- Anchors the end of a 28 mm conduit on a robot's vacuum gripper, 1,000 a year.
- Datum: the top face of the gripper's 6 mm plate, midway between two Ø5.5 holes 32 mm apart. Screws come up through them from below, M5, reaching 6 mm above the plate.
- The conduit's fitting has an M25 thread 15 mm long, a 34 mm hexagon on one side, where it stands 24 mm out and holds the conduit, a 3 mm lock nut on the other, and a 19 mm bore.
- A hose 20 mm and a cable 29.5 mm above the plate must run straight through it to the ejector, whose side is 27 mm away.
- The plate ends 32 mm from the datum, along the line of the holes.
- Allow 50 N of pull from the conduit in any direction as the wrist turns.
- Keep it light: it rides on the arm's tip.

This is an upright plate on edge: 46 × 42 mm, laser cut from 10 mm 6061-T6. A bent sheet angle would need a foot beside the fitting and would flex under the conduit. Here the screws go straight up into the edge.

That edge sets the thickness. An M5 thread in 10 mm leaves 2.5 mm of metal on each side, and the M25 fitting still has 2 mm to spare after its lock nut. The conduit pulls 22 mm up and 24 mm out from the bracket's face. At worst, up and back over the bracket, 50 N acts 40.5 mm from the far bottom edge and gives 2.0 N m; over the 5 mm from screw line to edge that is about 200 N for each screw, which an M5 bears easily.

The Ø25.4 hole is centred 22 mm up. The fitting's bore then spans 12.5 to 31.5 mm, which takes in the centres of both hose and cable, and its hexagon clears the plate by over 2 mm. The top corners are rounded to 12 mm, which saves weight and leaves nothing to catch.

The part in CadQuery (millimetres):

```python
"""Conduit bracket, drawn lying flat: x runs along the line of the screws, y is the height above the gripper's plate, and z runs through the thickness. The brief's datum is at (0, 0, 5)."""

from math import radians, tan
import cadquery as cq

PITCH = {2: 0.4, 2.5: 0.45, 3: 0.5, 4: 0.7, 5: 0.8, 6: 1, 8: 1.25, 10: 1.5}


def tapped(m, thread_depth):
    """A blind tapped hole's tool, with its mouth at the origin and running along +y."""
    thread = m  # major diameter
    pitch = PITCH[m]
    d = round((m - pitch) * 20) / 20
    depth = thread_depth + 3 * pitch
    point = 140  # of the drill
    return (
        cq.Workplane("XY")
        .polyline([
            (0, -0.5),
            (thread / 2, -0.5),
            (thread / 2, thread_depth),
            (d / 2, thread_depth),
            (d / 2, depth),
            (0, depth + d / 2 * tan(radians(90 - point / 2))),
        ])
        .close()
        .revolve(360, (0, 0), (0, 1))
    )


BRACKET_SIZE = (10, 46, 42)
INLET_HEIGHT = 22

thickness, width, height = BRACKET_SIZE

piece = (
    cq.Workplane("XY")
    .box(width, height, thickness, centered=(True, False, False))
    .edges("|Z and >Y")
    .fillet(12)
    .faces(">Z")
    .workplane(origin=(0, INLET_HEIGHT, thickness))
    .hole(25.4)
)

screw = tapped(5, 7.5)
for x in (-16, 16):
    piece = piece.cut(screw.translate((x, 0, thickness / 2)))

result = piece
```
